Two lifting cylinders stand on a common hollow beam that swings through 96° inside a hull. This is the fixed axis it swings on.

- The hull walls' outer faces are 500 mm apart, and nothing may stand out past them.
- Each wall holds the axis in a 25 mm bore, from its outer face to 19 mm in. Set screws there stop it from turning.
- The beam runs on greased bronze bushes of 25 mm bore, from 20 to 50 mm in from each outer face. Pressing them into the beam closes the bore by about 0.05 mm.
- Each bush presses with up to 33 kN.
- It goes in from outside, once the beam is in place between the walls.
- Damp surroundings, slow movement, 200 a year.

The bore is given, so the steel has to answer for the load. From the middle of the wall's bore to the middle of the bush is 25.5 mm. With 33 kN that makes about 0.85 kN m, and a 24.9 mm bar sees about 560 MPa. Structural steel or C45 would yield. Tempered 42CrMo4, good for about 750 MPa at this size, holds.

One bar right through, instead of two stubs, lets the bending from both ends balance in the middle, and the wall bores needn't resist tilting.

It is cut from bar, faced to 499 mm so that each end stays 0.5 mm inside the wall, and ground to 24.9 mm. The 0.1 mm of play allows for the closing of the bushes, for zinc plating and for the grease. Chamfers of 1 mm lead it through the bushes without scraping them. It has no shoulders or grooves that would weaken it.

The part in build123d (millimetres):

```python
"""Trunnion shaft. Z runs along it, from halfway between the walls."""

from build123d import *

WALL_Y = 245
PLATE_T = 5
PIN_D = 25
PIN_PLAY = 0.1
WALL_OUT = WALL_Y + PLATE_T


def turned(outside, inside=(), start=0, edge=0.5):
    """Half section of a round piece from its steps (diameter, to z), with lead-in chamfers; grooves keep their edges."""
    def chain(steps, out):
        points, z = [], start
        for k, (d, to) in enumerate(steps):
            for end, (level, way) in enumerate(((z, 1), (to, -1))):
                j = k + (1 if end else -1)
                beside = steps[j] if 0 <= j < len(steps) else None
                groove = beside and 0 < j < len(steps) - 1 and (steps[2 * j - k][0] - beside[0]) * out > 0 and beside[1] - steps[j - 1][1] < 10
                if d and (beside is None or (d - beside[0]) * out >= 6 * edge and not groove) and to - z >= 3 * edge:
                    points += [(d / 2 - out * edge, level), (d / 2, level + way * edge)][::way]
                else:
                    points.append((d / 2, level))
            z = to
        return points

    corners = chain(outside, 1) + chain(inside or [(0, outside[-1][1])], -1)[::-1]
    with BuildSketch(Plane.XZ) as half:
        Polygon(*dict.fromkeys(corners), align=None)
    return half.sketch


with BuildPart() as shaft:
    revolve(turned([(PIN_D - PIN_PLAY, WALL_OUT - 0.5)], start=0.5 - WALL_OUT, edge=1), Axis.Z)

result = shaft.part
```
